Each support leg of a pallet truck rolls on a small two-wheeled bogie that rocks about a cross pin. Design that pin. Distances are from the leg's centre plane.
- The leg's two steel side plates lie from 43.95 to 63 mm on either side, with reamed 25 mm holes in line.
- The bogie's two plates, 6.35 mm thick, hang on the pin from 37 to 43.35 mm, also with 25 mm holes.
- Load: 13 kN upward at worst from the bogie, which rocks by up to 6° each way.
- A fork slides past the leg with 5 mm to spare, so nothing may stand out beyond 63 mm.
- The pin must not creep out, yet come out for service. The edges of the side plates can be reached from above and below, and a 6 mm hole runs from edge to edge through each plate, midway in its thickness and square across the axis of the 25 mm hole.
- Wet floors are rare. 200 a year.

The pin is loaded close to its supports, so a plain turned bar suffices, and what matters is how it is kept in. A head or a clip outside the leg would stand in the fork's way.

It is 125 mm long, which leaves each end 0.5 mm below the leg's face. The diameter of 24.94 mm slides into the 25 mm holes by hand, helped by 1 mm chamfers. A 6 mm cross hole, 53.5 mm from the middle, lies halfway through one side plate. A spring pin driven in there from the plate's edge stops both creeping and turning, and a drift takes it out again.

Each bogie plate brings 6.5 kN. That is 13 MPa of shear in the pin and 6,500 / (24.94 × 6.35) = 41 MPa of pressure where the plate rocks. 42CrMo4 is chosen for wear at that narrow contact, and blackened against rust.

The model, in CadQuery:

```python
"""Bogie pin."""

import cadquery as cq

T19 = 19.05
LEG_W = 126
LEG_IN = LEG_W / 2 - T19
BOGIE_PIN = 25
KEEPER_D = 6
KEEPER_X = LEG_IN + T19 / 2

d, end = BOGIE_PIN - 0.06, LEG_W / 2 - 0.5
keeper_hole = (
    cq.Workplane("XZ", origin=(0, d, 0))
    .center(0, KEEPER_X)
    .circle(KEEPER_D / 2)
    .extrude(2 * d)
)
pin = (
    cq.Workplane("XY")
    .cylinder(2 * end, d / 2)
    .faces("|Z")
    .edges()
    .chamfer(1)
    .cut(keeper_hole)
)

result = pin
```
